The robot's head nods on a fixed post, which you are to design. Datum: middle of the wheel axle, x along it, y back, z up.

Below, it fixes to two bored posts of the front body shell, 4.2 across, ending at x ±14.2, y -1, z 46.5. It leaves the body through an opening 15.2 x 12.3, centred at y 2, which the rear shell closes behind it.

The tilt axis runs along x at y 0.5, z 85. On the +x side the servo's horn must be held fast: 1.5 thick from x 7.5 to 9, hub 7.2 across, arm 18 long. On the -x side sits a flanged bush, 8 across, its flange seated at x -9. Below z 64 the head's slot, 17 wide, surrounds the neck, and its ends strike the neck's front and back as stops.

Two leads with plugs 7.9 x 4 must pass up inside. Owners lift the robot by its head: take 20 N at the axis from any side. It is in plain view. 5,000 a year.

The neck is seen, gets knocked and must be hollow, so it is moulded in PC-ABS, which is tougher than ABS. The mould parts down the middle, so each half forms one cheek: the horn's bed on one side, the bush's seat on the other. A slide from below forms the hollow.

The post is 15 x 12 with flat front and back, on which the head's stops land squarely. The hollow is 10.6 x 7.6 at the top and widens downward, so the plugs pass. At the fixing, 20 N x 38.5 mm on about 250 mm3 gives 3 MPa in the post. The ears bear more: a push from front or back twists each with up to 385 N mm, so its two flanges, 5.9 apart, bend opposite ways under 65 N. Over 6.7 mm, on about 15 mm3 each, that is 29 MPa at most, as the opening's rim helps; PC-ABS yields at about 50.

The horn lies in a bed of its own shape, 1.5 deep, which takes the torque; the screw only holds it in. That screw is driven from the other side, through the bush's seat. The seat is 7.92 wide, a press fit.

At the foot, two ears reach out to the shell's posts. Their flanges straddle each post with under 0.1 of play, so lifting loads the flanges and not the screws.

The part in build123d (millimetres):

```python
"""Neck. It has the body's coordinates. Its top is the yoke: the horn is screwed into one cheek, the pivot bush is pressed into the other."""

import math
from build123d import *

SLOPE = math.tan(math.radians(0.7))  # draft of ribs, bosses and bores
RIB = 1.2
ROOT = RIB / 2  # radius at the root of a rib or a thin wall
POST = 4.2
CLEAR = 2.3
NECK_SCREW = (14.2, 46.5)
NECK_W, NECK_T, NECK_Y, NECK_ROUND = 15, 12, 2, 2
NECK_FOOT, NECK_TOP, NECK_WALL, TILT_Y, PIVOT_Z = 41, 92.5, 2.2, 0.5, 85
NECK_EARS, EAR_WEB, EAR_FLANGE, FLANGE_H = 18, (-1, 1.4), (-3.3, 3.7), 1.5  # reach, and y of web and flanges
HORN_L = 18
HORN_T = 1.5
HORN_HUB = 7.2
BUSH_D = 8
BUSH_L = 6
BUSH_X = -NECK_W / 2 - HORN_T


def pin(d, tip, root, slope=SLOPE):
    """A boss or a core pin, d across at its tip and drafted toward its root."""
    way = Vector(root) - Vector(tip)
    return Solid.make_cone(d / 2, d / 2 + slope * way.length, way.length, Plane(tip, z_dir=way))


def rod(d, start, end):
    way = Vector(end) - Vector(start)
    return Solid.make_cylinder(d / 2, way.length, Plane(start, z_dir=way))


def slab(x, y, z, tip=None, slope=SLOPE):
    """A box between pairs of coordinates; with tip ("+z", "-y", ...) it has that size at that end and is drafted toward the other."""
    spans = [sorted(x), sorted(y), sorted(z)]
    if not tip:
        return Solid.make_box(*(b - a for a, b in spans), Plane(tuple(a for a, b in spans)))
    k = "xyz".index(tip[1])
    ends, (u, v) = spans[k][::-1 if tip[0] == "+" else 1], [s for i, s in enumerate(spans) if i != k]
    rims = []
    for level, more in zip(ends, (0, slope * abs(ends[1] - ends[0]))):
        corners = [[u[0] - more, v[0] - more], [u[1] + more, v[0] - more], [u[1] + more, v[1] + more], [u[0] - more, v[1] + more]]
        rims.append(Wire.make_polygon([(*c[:k], level, *c[k:]) for c in corners]))
    return Solid.make_loft(rims, ruled=True)


def around(middle, width):
    return middle - width / 2, middle + width / 2


def rounded_polygon(points, radius, corners=None):
    face = Face(Wire.make_polygon(points))
    return face.fillet_2d(radius, [v for v in face.vertices() if corners is None or corners(v)]).outer_wire()


def horn_outline(gap=0):
    """The servo's horn, pointing along +x."""
    with BuildSketch(mode=Mode.PRIVATE) as horn:
        Circle(HORN_HUB / 2 + gap)
        Polygon((0, -2.7 - gap), (HORN_L - 1.6, -1.6 - gap), (HORN_L - 1.6, 1.6 + gap), (0, 2.7 + gap), align=None)
        with Locations((HORN_L - 1.6, 0)):
            Circle(1.6 + gap)
    return horn.sketch.face()


def neck_core(foot=NECK_FOOT - 1):
    """The two leads to the head run up this hollow, which passes their plugs."""
    core = slab(around(0, NECK_W - 2 * NECK_WALL), around(NECK_Y, NECK_T - 2 * NECK_WALL), (foot, NECK_TOP + 1), "+z")
    return core.fillet(ROOT, core.edges().sort_by(SortBy.LENGTH)[-4:])


x, (front, back), lean, (screw_x, screw_z) = NECK_W / 2, around(NECK_Y, NECK_T), NECK_W / 2 * SLOPE, NECK_SCREW
cheek, on_axis = Plane((x, TILT_Y, PIVOT_Z), x_dir=(0, 0, -1), z_dir=(1, 0, 0)), lambda at: (at, TILT_Y, PIVOT_Z)
with BuildPart() as neck:
    rim = rounded_polygon([(-x, front + lean), (0, front), (x, front + lean), (x, back - lean), (0, back), (-x, back - lean)], NECK_ROUND, lambda v: abs(v.X) > 1)
    add(Solid.extrude(Pos(0, 0, NECK_FOOT - 1) * Face(rim), (0, 0, NECK_TOP - NECK_FOOT + 2)))
    add(slab((0, 9), (-20, 20), (NECK_FOOT, NECK_TOP), "+x") + slab((-9, 0), (-20, 20), (NECK_FOOT, NECK_TOP), "-x"), mode=Mode.INTERSECT)
    for s, out, inward in ((1, "+x", "-x"), (-1, "-x", "+x")):  # each ear's flanges straddle a post of the front shell
        reach, gap = (s * (x - 1), s * NECK_EARS), POST / 2 + 0.12
        web = slab(reach, (EAR_WEB[0] + 0.06, EAR_WEB[1] - 0.06), around(screw_z, POST + 1), out)
        add(web - slab((s * (screw_x - CLEAR / 2), s * (NECK_EARS + 1)), (-4, 4), around(screw_z, CLEAR), inward))
        add([slab(reach, EAR_FLANGE, (screw_z + t * gap, screw_z + t * (gap + FLANGE_H)), out) for t in (-1, 1)])
        add(pin(NECK_T - 1.2, on_axis(s * (x + HORN_T)), on_axis(0)))
    with BuildSketch(cheek.offset(-HORN_T)):
        with Locations((HORN_L / 2, 0)):
            SlotOverall(HORN_L + 3, 8)
    extrude(amount=2 * HORN_T)
    add(Solid.extrude(cheek * horn_outline(0.05), (3, 0, 0)), mode=Mode.SUBTRACT)
    add(pin(HORN_HUB, on_axis(x + HORN_T - 0.45), on_axis(x + HORN_T), 1), mode=Mode.SUBTRACT)  # lead-in
    add([neck_core(), rod(BUSH_D - 0.08, on_axis(BUSH_X + BUSH_L - 1), on_axis(BUSH_X)), rod(CLEAR, on_axis(x - NECK_WALL - 1), on_axis(x))], mode=Mode.SUBTRACT)

result = neck.part
```
